Each wheel of a 240 kg skid-steered vehicle needs an axle that takes up to 103 N m from a reducer and carries the wheel, whose middle lies 280 mm from the hull's middle; in a side skid the tyre, of 165 mm radius, puts 1,177 N upright and 1,060 N sideways on it. From the same datum, the reducer's hollow output (bore 25, keyway for an 8 x 7 key) spans 52 to 149, two 30 x 62 x 16 ball bearings have their inboard faces at 161 and 231 with a loose spacer between, a 38 mm shaft seal runs from 249 to 256, and the wheel's hub (bore 25, same keyway, 38 long) starts at 259. The bearings must be locked to the axle and the hub held on it, nothing may stand out beyond 335, and 160 a year are needed.

The worst section is where the hub begins. With both its loads taken to add, the skid gives 1,060 x 0.165 + 1,177 x 0.021 = 200 N m there. A 25 mm shaft with a 4 mm keyseat keeps about 1.25 cm³, so it sees 160 MPa in bending. As the axle turns, this bending reverses with every turn, and a sharp corner there, of 0.1 mm radius at best, would raise it about 2.8 times, to 450 MPa, more than the steel bears. So the corners on both sides of the collar have a radius of 0.4 mm, which the hub's bore, broken by 0.5 mm, clears. The notch then raises the stress about 2.2 times, to 350 MPa. 42CrMo4 tempered to 1,000 MPa bears about 400 MPa reversed, so it holds, but not by much.

The axle is turned from bar, 238 mm long, and its seats are ground. That takes a centre in each end, 5 mm wide at 60°: with only one, a chuck would have to hold the other end, and the seats would run no truer than its jaws. A 38 mm collar from 247 to 259 does three jobs: the bearings are clamped against it, the seal runs on it, and the hub stops at it.

An M30 x 1.5 thread inboard of the bearings takes their lock nut. Between the two seats the journal is 0.4 mm smaller, so the outer bearing, once pressed over the inner one's seat, slides freely until it reaches its own.

Closed keyseats of 50 and 32 mm serve reducer and hub. The outer end has an M16 thread whose undercut starts 2 mm inside the hub, so its nut can clamp the hub fully through a hardened washer, 17 x 35 x 5. Without the washer the nut, 24 mm across flats, would find next to no seat round the hub's 25 mm bore.

CAD program (build123d, mm):

```python
"""Axle."""

import math
from build123d import *

BEARING_6206 = (30, 62, 16)
KEY_W = 8
KEY_H = 7
KEYSEAT = 4
SLIP = 0.03
TIGHT = 0.01
LEAD_IN = 0.5
SEAT_RELIEF, RELIEF_RAMP = 0.4, 2  # on the diameter, between two bearing seats
CART_X = 150
INNER_BEARING_X, BEARING_PITCH = 161, 70
COLLAR_X, COLLAR_D = INNER_BEARING_X + BEARING_PITCH + BEARING_6206[2], 38
AXLE_X = 88
AXLE_END = 326
STUB_D = 25
NUT_THREAD = 16
HUB_X = 259
HUB_L = 38
DRIVE_KEY, HUB_KEY = (118, 50), (277, 32)  # middle and length
CUT = Mode.SUBTRACT


def outline(points, plane=Plane.XY):
    with BuildSketch(plane) as sketch:
        with BuildLine():
            Polyline(*points, close=True)
        make_face()
    return sketch.sketch


def half_section(points):
    """(diameter, z) points as a sketch to revolve about Z."""
    return outline([(d / 2, z) for d, z in points], Plane.XZ)


def keyseat(d, middle, length, width=KEY_W, depth=KEYSEAT):
    """A closed seat on the +x side of a shaft along Z, as a sketch to extrude outward."""
    with BuildSketch(Plane((d / 2 - depth, 0, middle), x_dir=(0, 0, 1), z_dir=(1, 0, 0))) as sketch:
        SlotOverall(length, width)
    return sketch.sketch


BETWEEN_SEATS = (INNER_BEARING_X + BEARING_6206[2] + 2, INNER_BEARING_X + BEARING_PITCH - 2)


def seat_relief(d, change, origin=0):
    """Between the wheel bearings' seats, so that a bearing fits only where it sits or enters."""
    start, end = (x - origin for x in BETWEEN_SEATS)
    return [(d, start), (d + change, start + RELIEF_RAMP), (d + change, end - RELIEF_RAMP), (d, end)]


def groove(d0, d1, z, width):
    return half_section([(d0, z), (d1, z), (d1, z + width), (d0, z + width)])


STUB, JOURNAL = STUB_D - SLIP, BEARING_6206[0] + TIGHT
LOCK_THREAD_X, LOCK_RELIEF = CART_X + 1, (INNER_BEARING_X - 1.5, 3, 27.6)  # M30 x 1.5; start, width, diameter
NUT_THREAD_X = HUB_X + HUB_L - 2
NUT_RELIEF = (NUT_THREAD_X, 4, 13)
AXLE_INNER = [(STUB - 2, AXLE_X), (STUB, AXLE_X + 1), (STUB, LOCK_THREAD_X), (28, LOCK_THREAD_X), (30, LOCK_THREAD_X + 1),
              (30, LOCK_RELIEF[0] + 0.5), (JOURNAL, LOCK_RELIEF[0] + 2.5), (JOURNAL, COLLAR_X), (COLLAR_D - 2 * LEAD_IN, COLLAR_X), (COLLAR_D, COLLAR_X + LEAD_IN)]
AXLE_OUTER = [(NUT_THREAD - 3, AXLE_END), (NUT_THREAD, AXLE_END - 1.5), (NUT_THREAD, NUT_THREAD_X), (STUB - 2, NUT_THREAD_X),
              (STUB, NUT_THREAD_X - 1), (STUB, HUB_X), (COLLAR_D - 2, HUB_X), (COLLAR_D, HUB_X - 2)]  # the seal goes on over this end
AXLE_RELIEF, CENTRE_D = seat_relief(JOURNAL, -SEAT_RELIEF), 5
COLLAR_CORNERS, CORNER_R = [(JOURNAL, COLLAR_X), (STUB, HUB_X)], 0.4  # clears the broken edges of the bearing's and the hub's bores


def centre_hole(z, d, way):
    """In the end face at z; way points into the shaft."""
    revolve(half_section([(0, z), (d, z), (0, z + way * d / 2 / math.tan(math.radians(30)))]), Axis.Z, mode=CUT)


with BuildPart() as axle:
    revolve(half_section([(0, AXLE_X), *AXLE_INNER, *AXLE_OUTER[::-1], (0, AXLE_END)]), Axis.Z)
    for d, z in COLLAR_CORNERS:
        fillet(axle.edges().filter_by(GeomType.CIRCLE).sort_by_distance((d / 2, 0, z))[0], CORNER_R)
    for z, width, d in (LOCK_RELIEF, NUT_RELIEF):
        revolve(groove(d, COLLAR_D, z, width), Axis.Z, mode=CUT)
    revolve(half_section(AXLE_RELIEF), Axis.Z, mode=CUT)
    for z, way in ((AXLE_X, 1), (AXLE_END, -1)):
        centre_hole(z, CENTRE_D, way)
    for key in (DRIVE_KEY, HUB_KEY):
        extrude(keyseat(STUB_D, *key), KEY_H, mode=CUT)

result = axle.part
```
